A gripping hook moves up and down on a short air cylinder, whose piston could turn. Two of these keep the hook straight.

- Datum: the top of the hook's upper plate.
- Hook: 6 mm plate; an M6 x 16 bolt comes up through it into this part.
- Guide: a PTFE-lined bush, bore 12 mm, in a fixed plate 12 mm thick whose underside is 97 mm above the datum with the hook shut.
- Stroke: the hook opens 35 mm downwards, and the part must not leave the bush.
- Above the fixed plate, 80 mm is free.
- Load: 50 N sideways at the lower end.
- Runs dry, every two minutes over two shifts. 120 a year.

The stroke sets the length. With the hook open, the bush's upper edge is 97 + 35 + 12 = 144 mm above the hook. At 148 mm the rod still stands 4 mm out of the bush, and its chamfered end never has to find the way back in.

It is turned from 303 stainless. That cuts freely and needs no plating that could wear into the bush; it is only passivated. The diameter is 11.96 mm, for 0.04 mm of play in the 12 mm bore.

Bending is worst with the hook open, when 132 mm hang free: 50 N × 132 mm = 6.6 N m, or 39 MPa.

The lower end has an M6 thread 13 mm deep, and the bolt uses 10 mm of it. The end face seats flat on the hook's plate and squares the rod to it. Both ends are chamfered.

The model, in OpenSCAD:

```openscad
// Guide rod.

$fn = 96;

PITCH = 1;  // M6
GUIDE_D = 12;
GUIDE_L = 148;
eps = 0.01;

function tap_drill(d) = d - PITCH;

// Blind tapped hole along -z, drilled three pitches deeper than the thread; it ends in the drill's point.
module tap(d, depth) {
    r = tap_drill(d) / 2;
    bottom = depth + 3 * PITCH;
    rotate_extrude()
        polygon([
            [0, eps],
            [d / 2, eps],
            [d / 2, -depth],
            [r, -depth],
            [r, -bottom],
            [0, -bottom - 0.6 * r]
        ]);
}

// Round bar about z; outer corners get a lead-in chamfer.
module bar(d, length, edge = 0.5) {
    r = d / 2;
    rotate_extrude()
        polygon([
            [0, 0],
            [r - edge, 0],
            [r, edge],
            [r, length - edge],
            [r - edge, length],
            [0, length]
        ]);
}

difference() {
    bar(GUIDE_D - 0.04, GUIDE_L);
    rotate([180, 0, 0]) tap(6, 13);
}
```
